We need the toothed part of a worm wheel, running in oil, for a 14:1 reducer.

The worm is nitrided steel, right-handed, with two starts. Its axial module is 2.25, its pitch diameter 24 mm and its tip diameter 28.5 mm; its root radius is 9.3 mm. The flanks are straight at 20° in the axial section. Its axis crosses the wheel's at right angles, 44.5 mm away, and it turns at 1,610 rpm. Backlash should be 0.2 mm.

The part sits on an iron shaft with a 38.06 mm seat. A 6 x 6 x 16 key stands 2.5 mm proud of it. Measured from the worm's plane, a collar stops it at 7.5 mm on one side, and a bearing starts at 10.5 mm on the other. The chamber round it is 78 mm across. Peak torque is 27 Nm. Make 5,000 a year; we have no thread-grinding or hobbing for this size.

Two starts at 14:1 call for 28 teeth. The worm slides at about 2 m/s (π × 0.024 × 1,610/60), so I pair its hard steel with tin bronze CuSn12.

The blank is turned from cast tube, 71 mm across and 15 mm wide. A throat of 9.75 mm radius wraps the worm and clears its root by 0.45 mm. The gaps are milled in an indexing fixture to the form that the worm's own thread would roll out, widened by the backlash. Their roots are round, and over 10 mm of bronze remains between them and the bore, or more than 7.5 mm over the keyway.

The 38 mm bore is pressed on with 0.06 mm grip, and a key backs it up. If the key carried all 27 Nm, it would see 27,000/19 = 1,420 N. Over its 10 mm straight length and 2.5 mm height, that is 57 MPa.

The model, in CadQuery:

```python
"""Wheel rim."""

from math import atan, cos, degrees, hypot, pi, radians, sin, sqrt, tan
import cadquery as cq

DIE_DRAFT = 2
LEAD_IN = 0.5
WHEEL_KEY = (6, 16, 3.5, 2.8)
CENTRES = 44.5
MODULE, STARTS, TEETH, WORM_D, FLANK, BACKLASH, ROOT_ROUND = 2.25, 2, 28, 24, 20, 0.2, 0.75
LEAD, ROLLING_R = pi * MODULE * STARTS, MODULE * TEETH / 2
WORM_TIP = WORM_D / 2 + MODULE
THROAT_R = WORM_D / 2 - MODULE
RIM_D = 71
RIM_BORE = 38
RIM_HALF = 7.5


def polar(r, angle):
    return r * cos(radians(angle)), r * sin(radians(angle))


def lean(length, draft=DIE_DRAFT):
    return length * tan(radians(draft))


def keyway(bore, key, start, end, play=0):
    """A hub's keyway on +x."""
    return (
        cq.Workplane("XY", origin=(0, 0, start))
        .rect(bore / 2 + key[3], key[0] + play, centered=(False, True))
        .extrude(end - start)
    )


def groove_half(r):
    """Half the width of the worm's groove at a radius."""
    return LEAD / STARTS / 4 + lean(r - WORM_D / 2, FLANK)


def flank_point(side, depth, z):
    """Radius and angle on the wheel that a point of the worm's flank touches; it lies depth below the worm's axis and z beside it."""
    r, y, rise = hypot(depth, z), CENTRES - depth, LEAD / (2 * pi)
    x = side * (LEAD / STARTS / 2 - groove_half(r) + BACKLASH / 2) - rise * atan(z / depth)
    contact = (y - ROLLING_R) / (rise * z / r ** 2 - side * lean(depth / r, FLANK))  # here its normal passes through the pitch point
    return hypot(contact, y), degrees((contact - x) / ROLLING_R - atan(contact / y))


def wheel_flank(side, z, steps):
    """Points of a tooth's flank in the section at z, from the reach of the worm's tip to just outside the rim."""
    top = tip = sqrt(WORM_TIP ** 2 - z ** 2)
    while (short := RIM_D / 2 + 0.3 - flank_point(side, top, z)[0]) > 1e-6:
        top -= short / 5
    return [cq.Vector(*polar(*flank_point(side, tip + (top - tip) * k / steps, z)), z) for k in range(steps + 1)]


def tooth_gap(z, steps=5):
    """The section at z of the room that the worm's thread rolls out of the wheel, with a round root."""
    a, b = (wheel_flank(side, z, steps) for side in (1, -1))
    foot, mouth = (a[0] + b[0]) * 0.5, (a[-1] + b[-1]) * 0.5
    out = cq.Vector(foot.x, foot.y, 0).normalized()
    return cq.Wire.assembleEdges([
        cq.Edge.makeSpline(a, parameters=list(range(steps + 1))),
        cq.Edge.makeThreePointArc(a[-1], mouth + out, b[-1]),
        cq.Edge.makeSpline(b, parameters=list(range(steps + 1))),
        cq.Edge.makeThreePointArc(b[0], foot - out * ROOT_ROUND, a[0]),
    ])


sections = [tooth_gap((RIM_HALF + 0.1) * k / 4) for k in range(-4, 5)]
gap = cq.Solid.makeLoft(sections)
gaps = (
    cq.Workplane("XY")
    .polarArray(0, 180 / TEETH, 360, TEETH)
    .eachpoint(lambda loc: gap.moved(loc))
)
throat = (
    cq.Workplane("XZ")
    .moveTo(CENTRES, 0)
    .circle(THROAT_R)
    .revolve(360, (0, 0, 0), (0, 1, 0))
)

rim = (
    cq.Workplane("XY", origin=(0, 0, -RIM_HALF))
    .circle(RIM_D / 2)
    .circle(RIM_BORE / 2)
    .extrude(2 * RIM_HALF)
    .edges("%CIRCLE")
    .chamfer(LEAD_IN)
    .cut(throat)
    .cut(keyway(RIM_BORE, WHEEL_KEY, -RIM_HALF, RIM_HALF))
    .cut(gaps)
)

result = rim
```
